- Behind the lower door of a 12 kV panel are live cable terminals. This sign warns anyone who comes near the door.
- It has the standard form of a warning sign: a yellow triangle, point up, with rounded corners. The symbol is printed on it.
- It must be recognised from 4 m. The rule for the area is distance² / 2000, in metres.
- Place: on the door's outer face, below the middle of its grille. The flat field there begins 4 mm above the door's lower edge and ends at 224 mm, where the grille starts. It is free for 300 mm to either side.
- The door is powder-coated steel, closed to IP4X, and may not be drilled for the sign.
- Indoor air, damp, with cold nights.
- Yearly need: 300.

Recognition from 4 m sets the size: 4² / 2000 = 0.0080 m². A triangle with a base of 140 mm and a height of 120 mm has 0.0084 m², and still 0.0083 m² once its corners are rounded. A base of 130 mm with a height of 112 mm would have only 0.0073 m².

The corners have a radius of 5 mm, as the sign's form asks. That brings the finished plate to about 133 × 115 mm, which fits under the grille.

I cut it by laser from 1 mm yellow acrylic. The outline needs no tool at 300 a year, and the colour goes through the sheet, so damp cannot lift it as it could a paint film.

The plate has no holes, because the door may not have any either. It is glued flat on its whole back.

CAD program (build123d, mm):

```python
"""Warning plate, lying on its back: y runs up the door and z out from it, from the middle of the plate's lower edge."""

from build123d import *

UP = (0, 0, 1)
WARNING = (140, 120)


def outline(corners, radius=0):
    with BuildSketch() as sketch:
        with BuildLine():
            Polyline(*corners, close=True)
        make_face()
        if radius:
            fillet(sketch.vertices(), radius)
    return sketch.sketch


def prism(way, span, sketch, mode=Mode.ADD):
    """Extrudes a sketch over a span along a way. The sketch is drawn in the other two of x, y and z."""
    plane = Plane.YZ if way[0] else Plane.XZ if way[1] else Plane.XY
    extrude(Pos(Vector(way) * span[0]) * (plane * sketch), span[1] - span[0], dir=way, mode=mode)


sketch = outline([(-WARNING[0] / 2, 0), (WARNING[0] / 2, 0), (0, WARNING[1])], 5)
t = 1
way = UP

with BuildPart() as plate:
    prism(way, (0, t), sketch)

result = plate.part
```
